This is the lid of an oval mantel clock in the style of period furniture, and the clock is lifted by it. Datum: the upper face of the metal trim below is z = 0, with x = y = 0 at its centre.
- The trim is an oval of 247 x 120 mm with end, shoulder and front radii of 31, 86 and 251 mm. Cover it, and stay within the base's 255 x 128 mm.
- Two M4 handle screws come up at (±59, 0), with 9 mm washers below. Each pulls up with 60 N.
- Two posts at (±116.5, 0) hold the part down. Their 8 mm spigots stand on the trim, and their 10 mm shoulders bear on the upper face.
- Four 6 mm dowels at (±95, ±19) rise to z 10.2.
- Room humidity from 35 to 65%.
- 6,000 a year.

Period furniture suggests mahogany. I rout the part from a planed board, underside first, then lacquer it.

The outline is the trim's oval grown by 2.5 mm, 252 x 125 mm, so the top overhangs evenly and stays inside the base. The edges are rounded to 1.5 mm.

The grain runs lengthwise, because the lift bends the board that way. Each screw is 57.5 mm from its post: 60 x 57.5 = 3,450 N mm. At the screw holes 106 mm of width remains, and with 17.5 mm of thickness the stress is 0.6 N/mm², very little for mahogany. The thickness also leaves 6.5 mm of wood over the dowel holes, which are 11 mm deep.

The post shoulders press hardest, with 2.3 N/mm² on the ring outside their 8.2 mm holes. Screws and posts lie on the centre line, so they stay in place when the wood swells across its grain. The screw holes are 4.5 mm.

The part in OpenSCAD (millimetres):

```openscad
// Top.

$fn = 96;

WIDTH = 255;
DEPTH = 128;
END_R = 35;
SHOULDER_R = 90;
FRONT_R = 255;
END_X = WIDTH / 2 - END_R;
FRONT_Y = FRONT_R - DEPTH / 2;
TOP_INSET = 1.5;
TOP_H = 17.5;
EDGE_R = 1.5;
SIDE_X = 77;
SIDE_HOLES = [[18, -19], [18, 19]];
SIDE_FIXINGS = [for (s = [-1, 1], p = SIDE_HOLES) [s * (SIDE_X + p[0]), p[1]]];
DOWEL_D = 6;
DOWEL_IN_BOARD = 11;
TIE_RODS = [[-116.5, 0], [116.5, 0]];
HANDLE_X = 59;
END_SPIGOT_D = 8;
HANDLE_POSTS = [[-HANDLE_X, 0], [HANDLE_X, 0]];

ARC_STEPS = 32;   // segments in each arc of the oval
EDGE_STEPS = 12;  // segments in each edge fillet
eps = 0.01;

function polar(r, angle, centre = [0, 0]) = centre + r * [cos(angle), sin(angle)];

// Arcs at the ends, in front and behind, and four shoulder arcs that run into them.
module oval(inset) {
    span = norm([END_X, FRONT_Y]);
    to_front = FRONT_R - SHOULDER_R;
    to_end = SHOULDER_R - END_R;
    front = atan2(END_X, FRONT_Y)
        - acos((pow(span, 2) + pow(to_front, 2) - pow(to_end, 2)) / (2 * span * to_front));
    shoulder = polar(to_front, 90 - front, [0, -FRONT_Y]);
    x = shoulder[0];
    y = shoulder[1];
    end = atan2(-y, END_X - x);
    // centre, radius and end angle of each arc, counterclockwise from the right end
    arcs = [
        [[END_X, 0], END_R, end],
        [[x, y], SHOULDER_R, 90 - front],
        [[0, -FRONT_Y], FRONT_R, 90 + front],
        [[-x, y], SHOULDER_R, 180 - end],
        [[-END_X, 0], END_R, 180 + end],
        [[-x, -y], SHOULDER_R, 270 - front],
        [[0, FRONT_Y], FRONT_R, 270 + front],
        [[x, -y], SHOULDER_R, 360 - end],
    ];
    polygon([
        for (i = [0 : len(arcs) - 1])
            let (start = i == 0 ? -end : arcs[i - 1][2], stop = arcs[i][2])
                for (j = [0 : ARC_STEPS - 1])
                    polar(arcs[i][1] - inset, start + (stop - start) * j / ARC_STEPS, arcs[i][0])
    ]);
}

// Oval board with its top and bottom edges rounded.
module board() {
    hull()
        for (i = [0 : EDGE_STEPS]) {
            a = 90 * i / EDGE_STEPS;
            z = EDGE_R * (1 - sin(a));
            translate([0, 0, z])
                linear_extrude(TOP_H - 2 * z)
                    oval(TOP_INSET + EDGE_R * (1 - cos(a)));
        }
}

module holes(points, d, depth) {
    for (p = points)
        translate([p[0], p[1], -eps])
            cylinder(d = d, h = depth + eps);
}

difference() {
    board();
    holes(HANDLE_POSTS, 4.5, TOP_H + eps);
    holes(TIE_RODS, END_SPIGOT_D + 0.2, TOP_H + eps);
    holes(SIDE_FIXINGS, DOWEL_D, DOWEL_IN_BOARD);
}
```
